This turntable carries the hot chuck of our wafer prober and turns ±5° on a crossed roller bearing. Heights count from the upper face of the bearing's inner ring (bore 25 mm, outside about 32), angles from the right, anticlockwise.

Below: a pivot's spigot, Ø25 × 1.5 high, tapped M5, centres it. The bearing's clamp ring, Ø56, stands 1.5 mm up. A fixed plate, Ø136, lies 1.5 mm down. A Ø6 steel dowel, which turns the table, hangs at radius 48, 315°; a spring post, M3, at radius 74, 285°. A cable tab takes two M3 screws at radius 73.5, 10 mm apart, about 78°.

Above, at 7 mm, lies the chuck's flat shield, Ø172, with M4 screws from below at radius 72, at 90, 210 and 330°. At the same angles, three Ø3 wafer pins, which turn with the table but don't rise with it, pass at radius 32.

Needles may press with 100 N at the wafer's edge, 75 mm out. Any sag shows in the contact. Quantity: 100 a year.

Only 8.5 mm lies between the fixed plate and the shield, and the table has to be stiff in it. I use 8 mm of that, which leaves 0.5 mm to turn in. The disc is 158 mm across, so that the chuck's screws at radius 72 have metal round them.

It is turned from 6061 aluminium and anodised. The face that lies on the bearing and the spigot's seat are cut in one set-up, so the table runs true.

Underneath, a recess of 57 mm clears the clamp ring by 0.5 mm all round and above. Inside it a 30 mm hub stands on the inner ring. The spigot's socket is 2 mm deep for 1.5 mm of spigot, so the M5 screw clamps the ring and doesn't bottom.

The web over the recess is 5 mm thick. With 100 N at 75 mm it sees about 6 × 7500 / (π × 15 × 5²) = 38 MPa at the hub. 6061 bears that easily, but here sag counts for more. Nearly the whole 100 N can come down at one chuck screw, at radius 72. Worked as a plate held at the hub, the table gives way there by about 0.009 mm all round, 0.025 mm by tilt and 0.013 mm by local bending: 0.05 mm in all, and that shows in the contact. I have no limit for it. If the needles can't take up 0.05 mm, the table must be made of steel: the same shape then sags by less than 0.02 mm, and weighs 1.2 kg instead of 0.4.

The wafer pins have 5 mm holes, 1 mm of room all round. The dowel's hole is 0.02 mm under size for a press fit without play.

The model, in FreeCAD:

```python
"""Theta plate. Its underside is z = 0, and it lies on the bearing's inner ring at z = 1. It turns clear of the fixed plate below, here called the Z plate."""

import math
import FreeCAD as App
import Part
from FreeCAD import Vector

UP = Vector(0, 0, 1)


def grid(xs, ys, zs=(0,)):
    return [Vector(x, y, z) for x in xs for y in ys for z in zs]


def span(size, middle=0):
    return (middle - size / 2, middle + size / 2)


def polar(radius, angle, z=0):
    return Vector(radius * math.cos(math.radians(angle)), radius * math.sin(math.radians(angle)), z)


CLEAR = {3: 3.4, 4: 4.5, 5: 5.5, 6: 6.6, 8: 9, 10: 11}
SUNK_HEAD = 2.24  # ISO 10642, in diameters
PRESS = 0.02
THETA_MOTOR_ANGLE = 135
DOWEL_R = 48
DOWEL_D = 6
DOWEL_ANGLE = THETA_MOTOR_ANGLE + 180
Z_PLATE_Z = 69
Z_PLATE_T = 7.5
PLATE_T = 8
THETA_GAP = 0.5
Z_PLATE_TOP = Z_PLATE_Z + Z_PLATE_T
THETA_Z = Z_PLATE_TOP + THETA_GAP
CROSSED_D = 25  # bore
CROSSED_OD = 41  # outer diameter
CROSSED_B = 8  # width
THETA_BEARING, THETA_LIP = (CROSSED_D, CROSSED_OD, CROSSED_B), (36, 1)  # crossed rollers, preloaded: no play, and 63 N m against tilt
THETA_BEARING_Z, PIVOT_HEAD, PIVOT_SPIGOT = Z_PLATE_Z + THETA_LIP[1], (30, 1.5), 1.5
THETA_SEAT = THETA_BEARING_Z + THETA_BEARING[2] - THETA_Z  # where the theta plate lies on the inner ring
CLAMP_RING_D = 56
CLAMP_RING_ZS = (-1.3, 1.5)
THETA_RELIEF, THETA_RELIEF_H = CLAMP_RING_D + 2 * THETA_GAP, THETA_SEAT + CLAMP_RING_ZS[1] + THETA_GAP
POST_D = 3
PLATE_POST = polar(74, DOWEL_ANGLE - 30)
CHUCK_D = 158
CHUCK_SCREWS = [polar(72, a) for a in (90, 210, 330)]
WAFER_PIN_HOLE = 5
WAFER_PINS = [polar(32, a) for a in (90, 210, 330)]
LEAD_TAB_ANGLE = 78
LEAD_TAB_SCREWS = grid([73.5], span(10))


def holes(d, points, depth):
    return [Part.makeCylinder(d / 2, depth, p) for p in points]


def disc(d, z0, z1):
    return Part.makeCylinder(d / 2, z1 - z0, Vector(0, 0, z0))


def sunk_hole(d, top, depth):
    """Clearance hole for a countersunk screw, in the face that looks up."""
    r, head_r = CLEAR[d] / 2, SUNK_HEAD * d / 2
    sink = head_r - r  # 90 degrees
    hole = Part.makeCylinder(r, depth, top - UP * depth)
    return hole.fuse(Part.makeCone(r, head_r, sink, top - UP * sink))


plate = disc(CHUCK_D, 0, PLATE_T)
plate = plate.cut(disc(THETA_RELIEF, 0, THETA_RELIEF_H))
plate = plate.fuse(disc(PIVOT_HEAD[0], THETA_SEAT, PLATE_T)).removeSplitter()
plate = plate.cut(disc(THETA_BEARING[0] + PRESS, 0, THETA_SEAT + PIVOT_SPIGOT + 0.5))
plate = plate.cut(sunk_hole(5, Vector(0, 0, PLATE_T), PLATE_T))

lead_tab = App.Rotation(UP, LEAD_TAB_ANGLE)
cuts = holes(WAFER_PIN_HOLE, WAFER_PINS, PLATE_T)
cuts += holes(DOWEL_D - PRESS, [polar(DOWEL_R, DOWEL_ANGLE)], PLATE_T)
cuts += holes(POST_D, [PLATE_POST], PLATE_T)
cuts += holes(3, [lead_tab.multVec(p) for p in LEAD_TAB_SCREWS], PLATE_T)
cuts += holes(CLEAR[4], CHUCK_SCREWS, PLATE_T)

result = plate.cut(cuts).removeSplitter()
Part.show(result)
```
